- The last piece of a robot arm: grippers and torches are bolted to it.
- Datum: the end face of the last reducer's output, z outward.
- Reducer: output Ø58, standing 4 mm out of its fixed housing; four M5 threads on Ø44, the first at 22.5°; a Ø4 dowel on Ø44 at 80°, standing out 5 mm.
- Tool side: ISO 9409-1-50-4-M6 at z 12, with Ø63 outside, a Ø31.5 H7 recess, four M6 threads on Ø50 at 45° and a Ø6 H7 dowel hole on Ø50 at 0°.
- Load: 300 N, 60 mm ahead of the tool face and 50 mm off centre; 34 N m of drive torque.
- Tools are changed often. Dust and weld spatter.
- 400 a year.

Frequent tool changes wear threads, so the flange is C45 steel, and the M6 threads go through the full 12 mm. It is turned from bar, drilled on the mill, tumbled and blackened.

The reducer's screws must lie below the tool face. Their Ø10 counterbores are 6 mm deep and leave 6 mm under the heads. Set 22.5° from the tool's M6 threads, they keep about 1.6 mm of metal between them.

A skirt reaches 3.5 mm back over the Ø58 output and centres the flange, ending 0.5 mm before the fixed housing. The small dowel only sets the angle, so its hole is 4.1 mm.

Friction carries the torque: four M5 at about 10 kN give 4 × 10,000 × 0.15 × 0.022 = 132 N m, against 34.

The model, in FreeCAD:

```python
"""Tool flange."""

import math
import FreeCAD as App
import Part
from FreeCAD import Vector

FLANGE_X = 90  # wrist centre to the tool face
LEAD = 0.8
PIN_PLAY = 0.1  # a dowel's play in an eased round hole
CLEARANCE = {3: 3.4, 4: 4.5, 5: 5.5, 6: 6.6, 8: 9, 10: 11, 12: 13.5}
HEAD = {3: (5.5, 2.5), 4: (7, 3), 5: (8.5, 4), 6: (10, 5), 8: (13, 6), 10: (16, 8), 12: (18, 10)}  # ISO 4762: head, key


def circle_of(pcd, angles, z=0):
    """Points on a bolt circle about z."""
    return [Vector(pcd / 2 * math.cos(math.radians(a)), pcd / 2 * math.sin(math.radians(a)), z) for a in angles]


def evenly(count, first=0):
    return [first + 360 * k / count for k in range(count)]


def contour(corners):
    """The half section of a turned piece in the XZ plane, from corners (diameter, z) or (diameter, z, chamfer)."""
    points, plain = [], [Vector(c[0] / 2, 0, c[1]) for c in corners]
    for k, corner in enumerate(corners):
        near = (plain[k - 1], plain[(k + 1) % len(plain)])
        points += [plain[k] + (n - plain[k]).normalize() * corner[2] for n in near] if len(corner) > 2 else [plain[k]]
    return points


NOSE_X = 58
SW6_FLANGE, SW6_OUTPUT_D, SW6_OUTPUT = 16, 58, 20
TOOL_D, TOOL_PCD, TOOL_RECESS = 63, 50, 31.5  # ISO 9409-1-50-4-M6
TOOL_THICK = FLANGE_X - NOSE_X - SW6_OUTPUT
TOOL_BOLT_D, TOOL_BOLT_GRIP = 5, 6
TOOL_BOLTS = circle_of(44, evenly(4, 22.5))
TOOL_PIN_D = 4
TOOL_PINS = circle_of(44, [80])
TOOL_PILOT = SW6_FLANGE + 0.5 - SW6_OUTPUT
TOOL_FLANGE = [
    (0, 0),
    (SW6_OUTPUT_D, 0),
    (SW6_OUTPUT_D, TOOL_PILOT, 0.3),
    (TOOL_D, TOOL_PILOT, 0.3),
    (TOOL_D, TOOL_THICK, LEAD),
    (TOOL_RECESS, TOOL_THICK, 0.4),
    (TOOL_RECESS, TOOL_THICK - 6),
    (0, TOOL_THICK - 6),
]


def holes(spots, d, bottom=-1):
    """Cylinders at spots, from bottom to above the tool face."""
    return [Part.makeCylinder(d / 2, TOOL_THICK + 1 - bottom, Vector(p.x, p.y, bottom)) for p in spots]


points = contour(TOOL_FLANGE)
profile = Part.Face(Part.makePolygon(points + points[:1]))
piece = profile.revolve(Vector(0, 0, 0), Vector(0, 0, 1), 360)

TOOL_CUTS = [
    # reducer 6: heads and screws
    *holes(TOOL_BOLTS, math.ceil(HEAD[TOOL_BOLT_D][0] + 1), TOOL_BOLT_GRIP),
    *holes(TOOL_BOLTS, CLEARANCE[TOOL_BOLT_D]),
    # tool screws, ISO 9409-1
    *holes(circle_of(TOOL_PCD, evenly(4, 45)), 6),
    # tool dowel, ISO 9409-1
    *holes(circle_of(TOOL_PCD, [0]), 6),
    # dowel of reducer 6
    *holes(TOOL_PINS, TOOL_PIN_D + PIN_PLAY),
]

result = piece.cut(TOOL_CUTS)
Part.show(result)
```
